- Lets a wheel's parking brake off by hand: a wire pulls its middle, and it draws the brake's armature back by 0.4 mm.
- Datum: the bar's centre, where the wire's axis meets it.
- It lies across a fixed axle, in a 10 mm round cross hole centred on the datum, and is put in through that hole.
- Wire: comes along the axle and ends in an M3 thread.
- Armature: two 6 mm posts with M3 threads, 16 mm to each side of the wire. Their ends lie 3 mm from the datum, on the side away from the pull.
- Pull: up to 500 N.
- Toward the pull, a turning rim lies 4.3 mm from the datum, at radii over 21 mm from the axle's axis, which is 5.6 mm beside the wire. The other way, a fixed hub lies 6 mm off.
- Dry and closed in. Two per robot, 4,000 a year.

The bar is a small beam, loaded in the middle and held at both ends 32 mm apart: 500 N x 32/4 = 4 N m. At the tapped hole only 3 mm of its 6 mm width is left, so the stress is 4,000/18 = 222 MPa. C45 yields well above 300 MPa. Common stainless, at about 205 MPa, would bend.

The section is 6 x 6 mm. A 5 mm bar would see 480 MPa, which leaves little reserve. A 7 mm bar just enters the 10 mm hole, but has under 0.1 mm left for the 0.4 mm stroke. At 6 mm there is 1 mm.

Square drawn bar is sawn to 40 mm and drilled: two 3.2 mm holes for the post screws and an M3 thread in the middle. No other machining is needed. Zinc plating keeps rust out of the brake.

CAD program (CadQuery, mm):

```python
"""Release bar. It lies across the axle and is screwed on the two posts of the brake's armature; the release wire's threaded end goes in its middle."""

import cadquery as cq

RELEASE_BAR = (40, 6)
RELEASE_POSTS = [(-16, 0), (16, 0)]

length, side = RELEASE_BAR

result = (
    cq.Workplane("XY")
    .box(length, side, side)
    .faces(">Z")
    .workplane(origin=(0, 0, 0))
    .pushPoints(RELEASE_POSTS)
    .hole(3.2)
    .faces(">Z")
    .workplane(origin=(0, 0, 0))
    .hole(3)
)
```
